Please design the cover for the front of a robot's controller case. It goes on from the front after the case is closed.

Axes in mm from the middle of the case's parting plane: y rearward, z up. The case's front is at y −46.5, with corners turned back 40° from x ±35. The cover meets the shells at x ±42.3 and spans z −10 up to the roof edge at y −42, z 17.

These sockets hang from a board at z 4 and must stay open:
- a servo header, 15.3 × 8.0, at x 0
- two sockets, 9.3 × 3.3, at x ±27, standing 0.2 proud
- two sockets, 6.2 × 4.9, square to the slanted corners, mouths at x ±38.7, y −43.7

Two 1.7 tapping screws with 3.1 heads enter the shell at x ±31.4, z 9, where its face lies at y −41.8. Loads are plugs pushed by hand. Indoors, 3,000 per year.

Five sockets facing three ways have to pass through one cover, so I mould it in ABS with a 2 mm wall and draw it along y, the way it goes on.

The slanted sockets are the difficulty. Windows cut square to the corners would catch on them as the cap slides home. I cut the outer side of each window along y instead, so that the cap clears them. The mould needs no slides either way, since its core and cavity can meet across the windows.

The two straight sockets have 0.25 mm of clearance all round. The servo header gets a window of 16.8 × 8.4 mm in a frame that stands 1 mm proud.

Two 6.4 mm bosses reach back to within 0.1 mm of the shell's face, so the screws hardly bend the wall. Their heads sit in recesses 2.4 mm deep, below the surface. The vertical corners are rounded to 3 mm outside, since this is the end that meets hands.

CAD program (build123d, mm):

```python
"""Front cap."""

from collections import namedtuple
from math import radians, tan
from build123d import *

SIDES = (1, -1)  # left, right
BASE = (Align.CENTER, Align.CENTER, Align.MIN)
DRAFT = 1.0
SLIM_DRAFT = 0.6  # ribs, bosses and bores
ROOT_R = 0.45  # where ribs, bosses and walls meet a floor
GAP = 0.1  # of a slip fit
CLEAR = 0.25  # round what stands in a window, and in the seams between mouldings
BOARD_T = 1.6
GRID = 8
CAP_SCREW_CLEAR = 1.9
CASE_W = 96
CASE_L = 93
CASE_BELOW = 10
FRONT_CORNER, REAR_CORNER = (35, -CASE_L / 2), (38.5, CASE_L / 2)
SIDE_START, SIDE_END = (CASE_W / 2, -35.5), (CASE_W / 2, 35.5)
SEAM_X, CAP_WALL = 42.3, 2
BROW_Y, BROW_Z, FACE_TOP = -42, 17, 14.4
HOOD_BROW, HOOD_RIDGE = (34.5, BROW_Y, BROW_Z), (30.3, 10, 21.5)
HOOD_SEAM, HOOD_EAVE_FRONT, HOOD_EAVE_REAR = (SEAM_X, -40.4, 14.7), (*SIDE_START, 10.1), (CASE_W / 2, 16.7, 12.9)
HOOD_FOOT = (19.3, 10.5)
CAP_SCREW_AT = (31.4, 9)
CAP_RECESS = (3.6, 2.4)
CAP_CHAMFER = 0.6
CAP_BOSS_D = 6.4
BOARD_Z = 4
BOARD_TOP = BOARD_Z + BOARD_T
ENCODER_PORT_X, SOCKET_PROUD, MOTOR_PORT_RIM = 27, 0.2, 1.6
HEADER_WINDOW, HEADER_FRAME = (16.8, 8.4), (1.4, 1)
Socket = namedtuple("Socket", "ways pitch width height depth wall pin key slots")  # slots for the plug's ribs: z, width, height
ENCODER_PORT = Socket(6, 1.25, 9.3, 3.3, 4.5, 0.5, 0.35, 0, [(0.5, 4, 1)])  # 1.25 mm wafer
MOTOR_PORT = Socket(2, 2, 6.2, 4.9, 6, 0.6, 0.5, 0, [(3.1, 6.2, 0.8), (4.4, 0.9, 1)])  # JST PH pattern
FACET = (Vector(*SIDE_START) - Vector(*FRONT_CORNER)).normalized()  # along the front corner facet
FACET_IN = Vector(-FACET.Y, FACET.X)
SEAM = Vector(*FRONT_CORNER) + FACET * ((SEAM_X - FRONT_CORNER[0]) / FACET.X)


def both(points):
    """The points and their mirror images across x = 0."""
    return [(s * p[0], *p[1:]) for p in points for s in SIDES]


def symmetric(half):
    """A closed outline from its +x half."""
    return [*half, *[(-x, y) for x, y in reversed(half)]]


def corners(sketch, *points):
    return [sketch.vertices().sort_by_distance((*p, 0))[0] for p in points]


def level(part, z):
    """The edges that lie at this height."""
    return part.edges().filter_by_position(Axis.Z, z - 1e-4, z + 1e-4)


def outline(points):
    with BuildSketch() as sketch:
        with BuildLine():
            Polyline(*points, close=True)
        make_face()
    face = sketch.sketch.face()
    return face if face.normal_at().Z > 0 else -face


def cone(d, height, draft=SLIM_DRAFT):
    """A drafted pin, d across at z = 0, that narrows towards z = height."""
    with BuildPart() as pin:
        with BuildSketch(Plane.XZ):
            add(outline([(0, 0), (d / 2, 0), (d / 2 - abs(height) * tan(radians(draft)), height), (0, height)]))
        revolve(axis=Axis.Z)
    return pin.part


def turned(profile, rounded=()):
    """A round body from its (r, z) profile, with the root radius at the rounded corners."""
    with BuildPart() as body:
        with BuildSketch(Plane.XZ) as section:
            add(outline(profile))
            if rounded:
                fillet(corners(section, *rounded), ROOT_R)
        revolve(axis=Axis.Z)
    return body.part


def facet(a, b, c):
    """The plane through three points, facing out of the case."""
    a, b, c = Vector(a), Vector(b), Vector(c)
    normal = (b - a).cross(c - a).normalized()
    return Plane(a, z_dir=normal if normal.dot(a - Vector(0, 0, 3)) > 0 else -normal)


def across(p, q):
    """A facet that runs along x through two (y, z) points."""
    return facet((0, *p), (1, *p), (0, *q))


def walls(way, draft=DRAFT):
    """The walls round the plan, drafted upwards (way 1) or downwards from the parting."""
    plan = [(0, FRONT_CORNER[1]), FRONT_CORNER, SIDE_START, SIDE_END, REAR_CORNER, (0, REAR_CORNER[1])]
    out = []
    for p, q in zip(plan, plan[1:]):
        run = (Vector(*q) - Vector(*p)).normalized()
        out.append(facet((*p, 0), (*q, 0), Vector(*p) + Vector(-run.Y, run.X) * tan(radians(draft)) + Vector(0, 0, way)))
    return out


def faceted(planes, inset, z0, z1, radius=0):
    """A block from z0 to z1, trimmed by the planes and by their mirror images; the radius rounds all edges but those of its base."""
    with BuildPart() as block:
        with Locations((0, 0, z0)):
            Box(CASE_W + 20, CASE_L + 20, z1 - z0, align=BASE)
        for plane in planes:
            origin, normal = plane.origin - plane.z_dir * inset, plane.z_dir
            for s in SIDES[: 1 + (abs(normal.X) > 1e-6)]:
                split(bisect_by=Plane((s * origin.X, origin.Y, origin.Z), z_dir=(s * normal.X, normal.Y, normal.Z)), keep=Keep.BOTTOM)
        if radius:
            fillet(block.edges() - level(block, z0), radius)
    return block.part


def hood_facets():
    return [across((-CASE_L / 2, FACE_TOP), (BROW_Y, BROW_Z)), across((BROW_Y, BROW_Z), HOOD_RIDGE[1:]), across(HOOD_RIDGE[1:], HOOD_FOOT),
            facet(HOOD_BROW, HOOD_RIDGE, HOOD_SEAM), facet(HOOD_SEAM, HOOD_EAVE_FRONT, HOOD_EAVE_REAR)]


def cap_band(gap, reach=12):
    """The plan of the front cap, grown by the gap and running out ahead of the case."""
    end, depth = SEAM + FACET * gap, CAP_WALL + gap
    inner = end + FACET_IN * depth
    corner = inner - FACET * ((inner.Y - FRONT_CORNER[1] - depth) / FACET.Y)
    outer = end - FACET_IN * reach
    return outline(symmetric([(p.X, p.Y) for p in (outer, inner, corner)]))


MOTOR_PORT_AT = SEAM - FACET * (MOTOR_PORT_RIM + CLEAR + MOTOR_PORT.width / 2) - FACET_IN * SOCKET_PROUD


def cap_body(inset, z0):
    return faceted(walls(1, 0)[:2] + hood_facets(), inset, z0, 30)


def cap_share(z0, z1):
    """The cap's share of the case: the front wall, both corner facets and the brow."""
    with BuildPart() as share:
        extrude(Pos(0, 0, z0) * cap_band(0), z1 - z0)
        with Locations((0, BROW_Y, BOARD_TOP)):
            Box(2 * SEAM_X, GRID, z1 - BOARD_TOP, align=(Align.CENTER, Align.MAX, Align.MIN))
    return share.part


def motor_windows():
    """Open along y, so that the cap slides on past the slanted sockets."""
    inner, outer = (MOTOR_PORT_AT + FACET * (s * (MOTOR_PORT.width / 2 + CLEAR)) for s in (-1, 1))
    plan = [inner - FACET_IN, outer + Vector(0, -1), outer + Vector(0, 5), inner + FACET_IN * 5]
    with BuildPart() as openings:
        extrude(Pos(0, 0, BOARD_Z + CLEAR) * outline([(p.X, p.Y) for p in plan]), MOTOR_PORT.height + 2 * CLEAR, dir=(0, 0, -1))
        mirror(about=Plane.YZ)
    return openings.part


front = -CASE_L / 2
with BuildPart() as room:
    add(cap_body(CAP_WALL, -2 * CASE_BELOW))
    fillet(room.faces().sort_by(Axis.Y)[0].edges(), CAP_WALL / 2)
with BuildPart() as cap:
    add(cap_body(0, -CASE_BELOW))
    fillet([e for e in cap.edges().filter_by(Axis.Z) if abs(e.center().Y - front) < 0.01], 3)
    add(room.part, mode=Mode.SUBTRACT)
    add(cap_share(-CASE_BELOW, 30), mode=Mode.INTERSECT)
    with BuildSketch(Plane.XZ.offset(-front)):  # the frame round the servo header
        with Locations((0, BOARD_Z - HEADER_WINDOW[1] / 2)):
            RectangleRounded(HEADER_WINDOW[0] + 2 * HEADER_FRAME[0], HEADER_WINDOW[1] + 2 * HEADER_FRAME[0], 0.6)
    extrude(amount=HEADER_FRAME[1], taper=10)
    with BuildSketch(Plane.XZ.offset(-front)):
        with Locations((0, BOARD_Z - HEADER_WINDOW[1] / 2)):
            Rectangle(*HEADER_WINDOW)
        with Locations(*both([(ENCODER_PORT_X, BOARD_Z - ENCODER_PORT.height / 2)])):
            Rectangle(ENCODER_PORT.width + 2 * CLEAR, ENCODER_PORT.height + 2 * CLEAR)
    extrude(amount=CAP_WALL + 1, both=True, mode=Mode.SUBTRACT)
    add(motor_windows(), mode=Mode.SUBTRACT)
    with Locations(*[Location((x, front, z), (-90, 0, 0)) for x, z in both([CAP_SCREW_AT])]):
        add(Pos(0, 0, 1) * cone(CAP_BOSS_D, BROW_Y - front - 1 + GAP, DRAFT))
        r, seat = CAP_RECESS[0] / 2, CAP_RECESS[1]
        add(turned([(0, 0), (r + CAP_CHAMFER, 0), (r, CAP_CHAMFER), (r - 0.05, seat), (CAP_SCREW_CLEAR / 2, seat), (CAP_SCREW_CLEAR / 2, GRID), (0, GRID)]), mode=Mode.SUBTRACT)

result = cap.part
```
